Each drive motor of a robotic mower enters its sealed housing from the side. This part joins motor to housing and supports the output shaft. Needed: 20,000 a year.

Datum: shaft axis; z = 0 at the gearbox's face, z toward the wheel.

1. Gearbox: 56 diameter, four M5 threads on a 44 circle, pilot 28 diameter and 3.5 high, shaft 12.
2. Housing: flat seat at z = 0, bore 62.2 at its narrowest, with a recess for a 61 × 2.5 O-ring at its mouth. Four holes for 4.2 thread-forming screws lie on a 60 square.
3. Hold a 6001 bearing (12 × 28 × 8) and a 12 × 22 × 7 lip seal.
4. The wheel's hub begins at z = 23.
5. Loads: 111 N across the shaft at z = 39; 10 N m peak torque.
6. Wet grass outside; no water may pass along shaft, screws or seat.

Torque, a bearing seat and three sealing places meet in one piece. Glass-filled PA6 is stiff enough and can be moulded with all of them; only the seats of bearing and lip seal are bored afterwards, the bearing's to 27.92 mm for a press fit.

A 72 mm square plate, 4 mm thick, lies on the housing. At 10 N m its four corner screws, 42 mm from the axis, carry 10,000 / (4 × 42) = 60 N each. A 9 mm long spigot of 62 mm centres it and closes on the housing's O-ring.

The bearing sits at z 3.5 to 11.5 against a shoulder, and the gearbox's pilot holds it from behind. The lip seal lies outside it and keeps off water that comes along the shaft. The tower ends at z 21.5, 1.5 mm short of the hub, and four ribs brace it against the wheel's load.

A face groove 1.2 mm deep takes a 52 × 1.5 O-ring outside the M5 holes, so water that creeps along those screws does not get into the housing. Inward the ring does not help: past a dry screw head, water could creep by the pilot and reach the bearing from behind, and the gearbox. Each M5 screw is therefore fitted with neutral-curing silicone sealant all round under its head, which shuts the hole at its outer end; the ring remains the housing's second barrier. A screw that has been taken out needs fresh sealant.

The part in CadQuery (millimetres):

```python
"""Motor carrier."""

import math
import cadquery as cq

GROOVE = 1.2  # squeezes an O-ring of 1.5 by a fifth
CLEAR = 4.6
SHAFT_D = 12
SPIGOT_D = 62
SPIGOT_L = 9
CARRIER_T = 4
CARRIER_HOLES = 60
GEARBOX = (56, 50)
GEARBOX_PCD = 44
GEARBOX_RING = (52, 1.5)
B6001 = (12, 28, 8)
LIP_SEAL = (12, 22, 7)
BEARING_Z, LIP_SEAL_Z, BEARING_PRESS = 3.5, 12.5, 0.08


def tan(degrees):
    return math.tan(math.radians(degrees))


def turned(points):
    """An (r, z) profile revolved about z."""
    return cq.Workplane("XZ").polyline(points).close().revolve(360, (0, 0), (0, 1))


def rib(length, width, z0, z1, draft=0.5):
    """A block of length and width at z0 that narrows by its draft toward z1."""
    less = abs(z1 - z0) * tan(draft)
    return (
        cq.Workplane("XY", origin=(0, 0, z0))
        .rect(length, width)
        .workplane(offset=z1 - z0)
        .rect(length - 2 * less, width - 2 * less)
        .loft(ruled=True)
    )


def ring_groove(size, face, way):
    """The groove for an O-ring in a face, to be revolved."""
    return [(sum(size) / 2 + r, face + way * z) for r, z in ((-1.05, 0), (-0.95, GROOVE), (0.95, GROOVE), (1.05, 0))]


seat, seal, step, lip = (B6001[1] - BEARING_PRESS) / 2, LIP_SEAL[1] / 2, BEARING_Z + B6001[2], LIP_SEAL_Z + LIP_SEAL[2]

outline = cq.Sketch().rect(CARRIER_HOLES + 12, CARRIER_HOLES + 12).vertices().fillet(6)
carrier = cq.Workplane("XY").placeSketch(outline).extrude(CARRIER_T, taper=1)
carrier = carrier.union(turned([
    (0, 0),
    (seat + 3.2, 0),
    (seat + 3, step + 2.5),
    (seal + 3.2, step + 2.5),
    (seal + 3, lip + 2),
    (0, lip + 2),
]))
carrier = carrier.union(turned([
    (GEARBOX[0] / 2 + 0.2, 0),
    (SPIGOT_D / 2, 0),
    (SPIGOT_D / 2, -3.5),
    (SPIGOT_D / 2 - 0.1, 1 - SPIGOT_L),
    (SPIGOT_D / 2 - 0.7, -SPIGOT_L),
    (GEARBOX[0] / 2 + 0.35, -SPIGOT_L),
]))
for angle in (45, 135, 225, 315):
    carrier = carrier.union(
        rib(19, 2.4, CARRIER_T - 1, CARRIER_T + 6, 1)
        .translate((seat + 11, 0, 0))
        .rotate((0, 0, 0), (0, 0, 1), angle)
    )
carrier = carrier.cut(turned([
    (0, 0),
    (seat + 0.6, 0),
    (seat + 0.25, 0.4),
    (seat + 0.18, BEARING_Z),
    (seat, BEARING_Z + 0.6),
    (seat, step),
    (seal + 0.5, step),
    (seal, step + 0.8),
    (seal, lip),
    (SHAFT_D / 2 + 1.5, lip),
    (SHAFT_D / 2 + 1.5, lip + 2),
    (0, lip + 2),
]))
carrier = carrier.cut(turned(ring_groove(GEARBOX_RING, 0, 1)))  # outside the screw holes
carrier = carrier.cut(
    cq.Workplane("XY").polarArray(GEARBOX_PCD / 2, 0, 360, 4).circle(5.5 / 2).extrude(CARRIER_T)
)  # for M5, fitted with silicone sealant under the head
carrier = carrier.cut(
    cq.Workplane("XY").rarray(CARRIER_HOLES, CARRIER_HOLES, 2, 2).circle(CLEAR / 2).extrude(CARRIER_T)
)

result = carrier
```
